Please design the lower plate of a palm-sized quadcopter. Datum: plate centre, X forward, Y left.

- Four motors stand on it at (±23.7, ±23.7). Each has four M2 threads on a 9 mm circle, on the X and Y lines through its axis. A 2.5 mm pin must reach each shaft from below.
- Four M2 posts stand 31.8 mm out on the axes.
- Circuit boards use M2 screws at (±10, ±10).
- A battery 22.5 mm wide hangs below on two 1 mm elastic bands, centred on x = ±6, which must catch on the plate.
- Two 1.8 mm battery leads run rearward over the plate and need strain relief. A 0.6 mm aerial comes down at (-13.9, -3.4).

A fingertip can put 20 N on any motor or post. The maker, a circuit-board shop, can't cut carbon fibre sheet. We need 3,000 a year.

A circuit-board shop routes glass laminate every day, so the plate is 1.6 mm FR4, drilled and routed with no tooling of its own.

Motor arms are 9.6 mm wide. With 20 N on a motor, 13.5 mm beyond the body, they see 20 × 13.5/4.1 = 66 MPa. The side post arms, 4.2 mm wide and 14.2 mm long, see 159 MPa. The laminate bears about 300.

Each motor gets a 15 mm pad with a 4 mm centre hole, which passes the pin. Screw holes are 2.2 mm.

Four tongues, 4 mm wide, stand 4.7 mm out from the sides at x = ±6 and hold the bands. The aerial drops through a 15 × 2.2 mm slot at the rear; a matching one lies in front. The 3.2 mm webs outside them carry the front and rear post arms and are the weak spot: I estimate that they fail at about 25 N, which a sample must confirm.

Two notches narrow the rear arm to 6.4 mm, so that a cable tie round leads and aerial can't slide along its taper.

The model, in FreeCAD:

```python
"""Motor plate."""

import math
import FreeCAD as App
import Part
from FreeCAD import Vector

CORNERS = [(1, -1), (-1, -1), (-1, 1), (1, 1)]  # front right, rear right, rear left, front left
WHEELBASE = 67
MOTOR_XY = WHEELBASE / 2 / math.sqrt(2)
POST_R = 45 / math.sqrt(2)  # the posts stand on a 45 square, turned 45 degrees
STACK_PITCH = 20  # the 20 x 20 M2 pattern of mini flight stacks
M2_CLEAR = 2.2
PLATE_T = 1.6
BODY_L, BODY_W = 35, 35.2
ARM_W, MOTOR_PAD_D, ARM_BLEND = 9.6, 15, 10
POST_ARM_W, POST_ARM_ROOT, POST_PAD_D = 4.2, 8, 6.4
HOOK_X, HOOK_W, HOOK_REACH = 6, 4, 22.3
INSIDE_R = 0.9
TIE_SLOT_L, TIE_SLOT_W, TIE_SLOT_WEB = 15, 2.2, 3.2  # the webs outside the slots carry the front and rear post arms
TIE_SLOT_X = BODY_L / 2 - TIE_SLOT_WEB - TIE_SLOT_W / 2
TIE_X = -20
TIE_W = 1.8
TIE_WAIST, TIE_NOTCH_R = 6.4, 0.6  # two notches keep it from sliding down the arm's taper
MOTOR_PCD, SHAFT_RELIEF_D = 9, 4  # M2 on a 9 circle, the foot of 11 mm motors
MOTOR_AT = [(sx * MOTOR_XY, sy * MOTOR_XY) for sx, sy in CORNERS]
STACK_AT = [(sx * STACK_PITCH / 2, sy * STACK_PITCH / 2) for sx, sy in CORNERS]
POST_AT = [(POST_R, 0), (0, POST_R), (-POST_R, 0), (0, -POST_R)]
LUG_AT = [(MOTOR_PCD / 2, 0), (0, MOTOR_PCD / 2), (-MOTOR_PCD / 2, 0), (0, -MOTOR_PCD / 2)]

O = Vector(0, 0, 0)
Z = Vector(0, 0, 1)


def block(length, width, x=0, y=0):
    """Plate-thick box centred on x, y."""
    return Part.makeBox(length, width, PLATE_T, Vector(x - length / 2, y - width / 2, 0))


def slot(x, length, width):
    """Plate-thick slot along y, centred on x, 0."""
    r = width / 2
    h = length / 2 - r
    a, b = Vector(x + r, -h, 0), Vector(x + r, h, 0)
    c, d = Vector(x - r, h, 0), Vector(x - r, -h, 0)
    wire = Part.Wire([
        Part.LineSegment(a, b).toShape(),
        Part.Arc(b, Vector(x, h + r, 0), c).toShape(),
        Part.LineSegment(c, d).toShape(),
        Part.Arc(d, Vector(x, -h - r, 0), a).toShape(),
    ])
    return Part.Face(wire).extrude(Vector(0, 0, PLATE_T))


def upright_edges(shape):
    return [e for e in shape.Edges if e.BoundBox.ZLength > PLATE_T / 2]


def hole(x, y, diameter):
    return Part.makeCylinder(diameter / 2, PLATE_T + 2, Vector(x, y, -1))


# one motor arm along -x, blended into its pad
arm = block(WHEELBASE / 2, ARM_W, -WHEELBASE / 4)
arm = arm.fuse(Part.makeCylinder(MOTOR_PAD_D / 2, PLATE_T, Vector(-WHEELBASE / 2, 0, 0))).removeSplitter()
arm = arm.makeFillet(ARM_BLEND, [
    e for e in upright_edges(arm)
    if -WHEELBASE / 2 < e.CenterOfMass.x < -ARM_W and abs(e.CenterOfMass.y) > ARM_W / 2 - 1e-4])
arms = [arm.rotated(O, Z, turn) for turn in (45, 135, 225, 315)]

# front and rear post arms taper from the body to the pads
points = [Vector(sx * x, sy * w / 2, 0) for sx, sy, x, w in (
    (1, -1, POST_R, POST_ARM_W - 1), (1, 1, POST_R, POST_ARM_W - 1), (1, 1, BODY_L / 2, POST_ARM_ROOT), (-1, 1, BODY_L / 2, POST_ARM_ROOT),
    (-1, 1, POST_R, POST_ARM_W - 1), (-1, -1, POST_R, POST_ARM_W - 1), (-1, -1, BODY_L / 2, POST_ARM_ROOT), (1, -1, BODY_L / 2, POST_ARM_ROOT))]
post_arms = Part.Face(Part.makePolygon(points + points[:1])).extrude(Vector(0, 0, PLATE_T))
post_pad = Part.makeCylinder(POST_PAD_D / 2, PLATE_T, Vector(-POST_R, 0, 0))
post_pads = [post_pad.rotated(O, Z, turn) for turn in (0, 90, 180, 270)]

hooks = [slot(x, 2 * HOOK_REACH, HOOK_W) for x in (HOOK_X, -HOOK_X)]

plate = block(BODY_L, BODY_W).multiFuse(
    arms + [block(POST_ARM_W, 2 * POST_R), post_arms] + post_pads + hooks).removeSplitter()

roots, necks = [], []
for e in upright_edges(plate):
    x, y = e.CenterOfMass.x, e.CenterOfMass.y
    if min(abs(abs(x) - BODY_L / 2), abs(abs(y) - BODY_W / 2)) < 1e-4:
        roots.append(e)
    elif any(math.dist((x, y), p) < POST_PAD_D / 2 + 1e-4 for p in POST_AT) and math.hypot(x, y) < POST_R - 1:
        necks.append(e)
plate = plate.makeFillet(INSIDE_R, roots + necks)

cuts = [slot(x, TIE_SLOT_L, TIE_SLOT_W) for x in (TIE_SLOT_X, -TIE_SLOT_X)]
for side in (-1, 1):
    notch = block(TIE_W + 2 * TIE_NOTCH_R, TIE_W, TIE_X, side * (TIE_WAIST + TIE_W) / 2)
    cuts.append(notch.makeFillet(TIE_NOTCH_R, upright_edges(notch)))

for x, y in POST_AT + STACK_AT:
    cuts.append(hole(x, y, M2_CLEAR))
for x, y in MOTOR_AT:
    cuts.append(hole(x, y, SHAFT_RELIEF_D))
    for dx, dy in LUG_AT:
        cuts.append(hole(x + dx, y + dy, M2_CLEAR))

result = plate.cut(cuts)
Part.show(result)
```
